- Clamps a ball bearing's inner ring on the lower end of an upright pump shaft, and feeds the bearing with oil from felt.
- Datum: the ring's lower face, 8 mm bore and 12.5 mm outside. Depths go down from it.
- Shaft: 7.49 mm plain down to 4.5 mm, then M7 × 0.75 from 6 to 13 mm, where it ends. A 3 mm hexagon socket in its end must stay within reach of a key.
- Two felt tongues end on a 10.5 mm circle, at 8.5 to 10.5 mm depth. They should press lightly.
- Room: an 18 mm bore round it near the ring, and a floor at 18.5 mm.
- Turns at 60,000 rpm. The rotor pulls up on the ring through this part with up to 68 N.
- A box spanner tightens it from below.

Spin can do the pumping: on a cone, an oil film creeps towards the wide end. The outside therefore widens from 10 mm at the bottom to 12.4 mm at the bearing, just inside the ring's 12.5 mm, so oil leaves at the ring's edge. Where the tongues touch, the cone is 10.8 to 11.1 mm across, which bends them by 0.14 to 0.29 mm.

A thread alone would let the nut sit off centre and upset the balance. A 7.5 mm pilot bore, 5.5 mm long, centres it on the plain shaft. The thread below engages over 7 mm, ample for 68 N.

The lowest 4 mm is a hexagon, 9 mm across flats. The bore runs right through, so a key can hold the shaft while the spanner turns the nut. I turn it in stainless 304, with face, cone, pilot and thread in one chucking.

CAD program (FreeCAD, mm):

```python
"""Oil nut, with its lower end at z = 0 and z going up. The ring's lower face, from which the brief's depths go down, is at z = 15.5."""

import math

import FreeCAD as App
import Part
from FreeCAD import Vector

M7_FINE = (7, 0.75)
NUT_PILOT_R = 3.75
NUT_PILOT_L = 5.5
OIL_NUT_H = 15.5
OIL_NUT_R = (5, 6.2)
OIL_NUT_HEX = (9, 4)

OIL_NUT = [(M7_FINE[0] / 2, 0), (OIL_NUT_R[0], 0), (OIL_NUT_R[1], OIL_NUT_H),
           (NUT_PILOT_R + 0.3, OIL_NUT_H), (NUT_PILOT_R, OIL_NUT_H - 0.3),
           (NUT_PILOT_R, OIL_NUT_H - NUT_PILOT_L), (M7_FINE[0] / 2, OIL_NUT_H - NUT_PILOT_L)]

points = [Vector(r, 0, z) for r, z in OIL_NUT]
profile = Part.Face(Part.makePolygon(points + points[:1]))
nut = profile.revolve(Vector(0, 0, 0), Vector(0, 0, 1), 360)
# Turn the seam to the middle of a flat, so that it doesn't split a hex corner
nut = nut.rotated(Vector(0, 0, 0), Vector(0, 0, 1), 30)

flats, high = OIL_NUT_HEX
corner_r = flats / 2 / math.cos(math.radians(30))
corners = [Vector(corner_r * math.cos(math.radians(60 * i)),
                  corner_r * math.sin(math.radians(60 * i)), 0) for i in range(6)]
hexagon = Part.Face(Part.makePolygon(corners + corners[:1])).extrude(Vector(0, 0, high))
nut = nut.cut(Part.makeCylinder(flats, high).cut(hexagon))

result = nut
Part.show(result)
```
